One side of a robot's tilting wrist hangs on a hollow pivot, and the drive shaft for the tool flange runs through that pivot. Design the pivot.

Datum: the wrist body's seat, on the tilt axis, outward positive, in mm. The body has a 37 pilot bore inward from the seat, an O-ring round it, and M4 threads at (±12, ±22). The pivot turns in a sealed bearing 60 × 78 × 10 in the forearm, at 3.5 to 13.5. A loose spacer 3.2 long lies between body and bearing; the bearing's inner ring must be kept from moving outward past 13.5.

The drive shaft runs in two bearings 12 × 28 × 8, at −2 to 6 and 10.5 to 18.5; the inner one has a 0.5 shim on its outward side. A pulley turns from 19.5 outward.

Loads: 500 N across the pivot, and up to 1 kN on each shaft bearing. Mass counts here. 2,000 a year.

Everything sits on one axis, so this is a turned part; only the screw holes need the mill. I use aluminium 7075-T6. Steel would weigh 2.8 times as much at the far end of the arm.

Outside there are three steps. A 36.97 mm spigot, 3.5 mm long, centres the pivot in the body. A 60.01 mm journal, 13.5 mm long, carries the large bearing with a light press. A 64 mm shoulder keeps that bearing's inner ring in; with the 3.2 mm spacer the ring has 0.3 mm of end room, so it is never squeezed.

Inside, both shaft bearings have 27.995 mm seats. The 24 mm rib between them backs the inner bearing's shim and the outer bearing.

Four screws pass lengthwise between bore and journal, with 2.7 mm of metal outside them. Their heads sink 4.5 mm into the 5 mm shoulder, which keeps them clear of the pulley. The total length is 22 mm.

The model, in FreeCAD:

```python
"""Trunnion."""

import FreeCAD as App
import Part
from FreeCAD import Vector

CENTRE = (0, 0)
LEAD = 0.5  # lead-in chamfer of every seat and spigot
PLAY = 0.03  # off a spigot that slips into its seat
TIGHT, SNUG = 0.01, 0.005  # on a bearing's journal, k5 to m5, and off its seat, K7
CLEAR = {3: 3.4, 4: 4.5, 5: 5.5, 6: 6.6, 8: 9, 10: 11, 12: 13.5, 14: 15.5, 16: 18}


def grid_of(wide, high, about=CENTRE):
    return [(about[0] + u * wide / 2, about[1] + v * high / 2) for u, v in ((1, 1), (-1, 1), (-1, -1), (1, -1))]


GEAR_6_MODULE = 0.8
PINION_6_TEETH = 17
GEAR_6_TEETH = 87
BEARING_6812 = (60, 78, 10)
BEARING_6001 = (12, 28, 8)
SHIM = 0.5
FOREARM_HALF = 74.5
SHAFT_6 = (GEAR_6_MODULE * (PINION_6_TEETH + GEAR_6_TEETH) / 2, 0)
TRUNNION_SEAT, TRUNNION_PILOT, TRUNNION_LENGTH, TRUNNION_SCREWS = 61, 37, 18.5, grid_of(24, 44)
TRUNNION_SHOULDER = 64
PINION_SHOULDER = 17.4


def stepped(*steps, inside=False):
    """One side (radius, z) of a turned piece, from steps (diameter, from, to); every outer corner has its lead-in."""
    points, way = [], 1 if inside else -1
    for k, (d, a, b) in enumerate(steps):
        free = [not 0 <= n < len(steps) or way * (steps[n][0] - d) > 3 * LEAD for n in (k - 1, k + 1)]
        points += [(d / 2 + way * LEAD, a), (d / 2, a + LEAD)] if free[0] else [(d / 2, a)]
        points += [(d / 2, b - LEAD), (d / 2 + way * LEAD, b)] if free[1] else [(d / 2, b)]
    return points


def turn_about_z(outside, inside):
    """Revolves a stepped outside and bore."""
    corners = stepped(*outside) + stepped(*inside, inside=True)[::-1]
    profile = Part.makePolygon([Vector(r, 0, z) for r, z in corners + corners[:1]])
    return Part.Face(profile).revolve(Vector(0, 0, 0), Vector(0, 0, 1), 360)


BEVEL_BEARINGS = (SHAFT_6[0] + PINION_SHOULDER - TRUNNION_SEAT, TRUNNION_LENGTH - BEARING_6001[2])
BEVEL_SHIM, TRUNNION_SUNK = BEVEL_BEARINGS[0] + BEARING_6001[2], 4.5
# steps: diameter, from, to
OUTSIDE = [
    (TRUNNION_PILOT - PLAY, -3.5, 0),
    (BEARING_6812[0] + TIGHT, 0, FOREARM_HALF - TRUNNION_SEAT),
    (TRUNNION_SHOULDER, FOREARM_HALF - TRUNNION_SEAT, TRUNNION_LENGTH),
]
INSIDE = [
    (BEARING_6001[1] - SNUG, -3.5, BEVEL_SHIM + SHIM),
    (24, BEVEL_SHIM + SHIM, BEVEL_BEARINGS[1]),
    (BEARING_6001[1] - SNUG, BEVEL_BEARINGS[1], TRUNNION_LENGTH),
]

trunnion = turn_about_z(OUTSIDE, INSIDE)

cuts = []
for x, y in TRUNNION_SCREWS:
    # screws
    cuts.append(Part.makeCylinder(CLEAR[4] / 2, TRUNNION_LENGTH, Vector(x, y, 0)))
    # screw seats
    cuts.append(Part.makeCylinder(8 / 2, TRUNNION_SUNK, Vector(x, y, TRUNNION_LENGTH - TRUNNION_SUNK)))
for cut in cuts:
    trunnion = trunnion.cut(cut)

result = trunnion.removeSplitter()
Part.show(result)
```
